A massage robot's palm sits on a slant in front of the tool flange, and this part joins the two; 100 a year, wiped daily. The flange's face, the datum, is the end of a 63 mm spigot, 6 mm high. In it there are M6 threads 8 mm deep at every 45° on a 50 mm circle, and at 0° a 6 mm dowel that stands out by 6 mm. The palm's plate lies in a plane that crosses the axis at 82 mm and rises by 19° toward the dowel's side; it is held by M4 screws at (±23, 0) and (0, ±18) mm in that plane, and a 12 mm stud reaches 17 mm down from the centre, to be pinned by an M6 cross screw at 74 mm, from the dowel's side. The palm presses with 60 N, up to 100 mm from the centre on the high side.

The load is small: 60 N × 127 mm = 7.6 N m at the flange. Access to the screws shapes the part.

It is turned from 70 mm 6061-T6, then cut off on the 19° slant. A 63.03 mm recess fits the spigot, and a blind 6.05 mm hole finds the dowel, so a replaced barrel keeps its angle.

Four M6 screws use every second thread. An outer flange for them would catch cloths, so they sit at the bottom of 11 mm counterbores sunk from the slanted face, on a floor 9 mm thick. M6 x 16 then enters the flange by 7 mm. The wall outside the counterbores is 4.5 mm.

A 25 mm bore down the middle clears the leaning stud. The cross screw's hole is plain for 11 mm and threaded inside, toward the stud. Four M4 threads, 7.5 mm deep, take the plate.

CAD program (build123d, mm):

```python
"""Barrel. Centred on the flange's 63 mm spigot, and cut on the slant for the palm. The flange's face lies at z = 126, the dowel toward +x."""

import math
from collections import namedtuple
from build123d import *

HAND = 126
FLANGE_SHOULDER = 120
ISO_PCD = 50
ISO_SPIGOT = 63
ISO_PIN = 6
BARREL_R, BARREL_BORE_R, BARREL_FLOOR = 35, 12.5, 9
LOCK_Z, LOCK_LEAD = 200, 11  # the screw that pins the palm's stud, and the plain part of its hole
PALM_Z, PALM_TILT = 208, 19
PITCH = {2: 0.4, 2.5: 0.45, 3: 0.5, 4: 0.7, 5: 0.8, 6: 1, 8: 1.25, 10: 1.5}
CLEAR = {2: 2.4, 2.5: 2.9, 3: 3.4, 4: 4.5, 5: 5.5, 6: 6.6, 8: 9, 10: 11}
SINK = {2: 4.4, 2.5: 5, 3: 6.2, 4: 8, 5: 9.5, 6: 11}
EDGE = 0.4  # the usual lead-in on a turned edge
PALM_PLACE = Pos(0, 0, PALM_Z) * Rot(0, -PALM_TILT, 0)
DOWN = (Align.CENTER, Align.CENTER, Align.MAX)
FLIP = Rot(180, 0, 0)
Holes = namedtuple("Holes", "places d depth tapped blind sink reamed", defaults=(False, False, None, False))
Turning = namedtuple("Turning", "outside inside")


def polar(r, angle):
    return r * math.cos(math.radians(angle)), r * math.sin(math.radians(angle))


def on_circle(r, count, z, start=0.0, facing=1):
    """Mouths on a bolt circle; count is their number, or their angles."""
    angles = [start + 360 * k / count for k in range(count)] if isinstance(count, int) else count
    return [Pos(*polar(r, a), z) * (FLIP if facing < 0 else Location()) for a in angles]


def round_rim(r, count, z, start=0.0):
    """Mouths of radial holes."""
    angles = [start + 360 * k / count for k in range(count)] if isinstance(count, int) else count
    return [Rot(0, 0, a) * Pos(r, 0, z) * Rot(0, 90, 0) for a in angles]


def drill(*kinds):
    """Cuts holes into the part that is being built. A blind thread is drilled two pitches deeper."""
    for h in kinds:
        with Locations(*h.places):
            Cylinder(h.d / 2, h.depth, align=DOWN, mode=Mode.SUBTRACT)
            if h.tapped and h.blind:
                Cylinder((h.d - PITCH[h.d]) / 2, h.depth + 2 * PITCH[h.d], align=DOWN, mode=Mode.SUBTRACT)
            if h.sink:
                Cylinder(h.sink[0] / 2, h.sink[1], align=DOWN, mode=Mode.SUBTRACT)


def stepped(start, outside, inside, edge=EDGE):
    """A turned section from its steps, each (radius, where it ends), with every standing edge chamfered."""
    chains = []
    for steps, way in ((outside, 1), (inside, -1)):
        points, z0 = [], start
        for k, (r, z1) in enumerate(steps):
            before = edge if k == 0 else min(edge, way * (r - steps[k - 1][0]))
            after = edge if k == len(steps) - 1 else min(edge, way * (r - steps[k + 1][0]))
            points += [(r - way * before, z0), (r, z0 + before)] if before > 0 else [(r, z0)]
            points += [(r, z1 - after), (r - way * after, z1)] if after > 0 else [(r, z1)]
            z0 = z1
        chains.append([p for p, q in zip(points, [None] + points) if q is None or math.dist(p, q) > 1e-6])
    return Turning(*chains)


def turn(section, mode=Mode.ADD):
    """Revolves a section into the part that is being built."""
    revolve(Face(Wire.make_polygon([(r, 0, z) for r, z in section.outside + section.inside[::-1]])), Axis.Z, mode=mode)


def barrel_section():
    top = math.ceil(PALM_Z + BARREL_R * math.tan(math.radians(PALM_TILT))) + 1
    return stepped(FLANGE_SHOULDER + 0.5, [(BARREL_R, top)], [(ISO_SPIGOT / 2 + 0.015, HAND), (BARREL_BORE_R, top)])


PLATE_SCREWS = [(23, 0), (0, 18), (-23, 0), (0, -18)]


def barrel_holes():
    top = barrel_section().outside[-1][1]
    return dict(
        flange=Holes(on_circle(ISO_PCD / 2, 4, top, 45), CLEAR[6], top - HAND, sink=(SINK[6], top - HAND - BARREL_FLOOR)),
        pin=Holes(on_circle(ISO_PCD / 2, 1, HAND, 0, -1), ISO_PIN + 0.05, 7, blind=True, reamed=True),
        lead=Holes(round_rim(BARREL_R, 1, LOCK_Z), CLEAR[6], LOCK_LEAD, blind=True),
        lock=Holes(round_rim(BARREL_R - LOCK_LEAD, 1, LOCK_Z), 6, BARREL_R - LOCK_LEAD - BARREL_BORE_R + 0.5, tapped=True),
        plate=Holes([PALM_PLACE * Pos(x, y) for x, y in PLATE_SCREWS], 4, 7.5, tapped=True, blind=True))


with BuildPart() as barrel:
    turn(barrel_section())
    split(bisect_by=Plane(PALM_PLACE), keep=Keep.BOTTOM)
    drill(*barrel_holes().values())

result = barrel.part
```
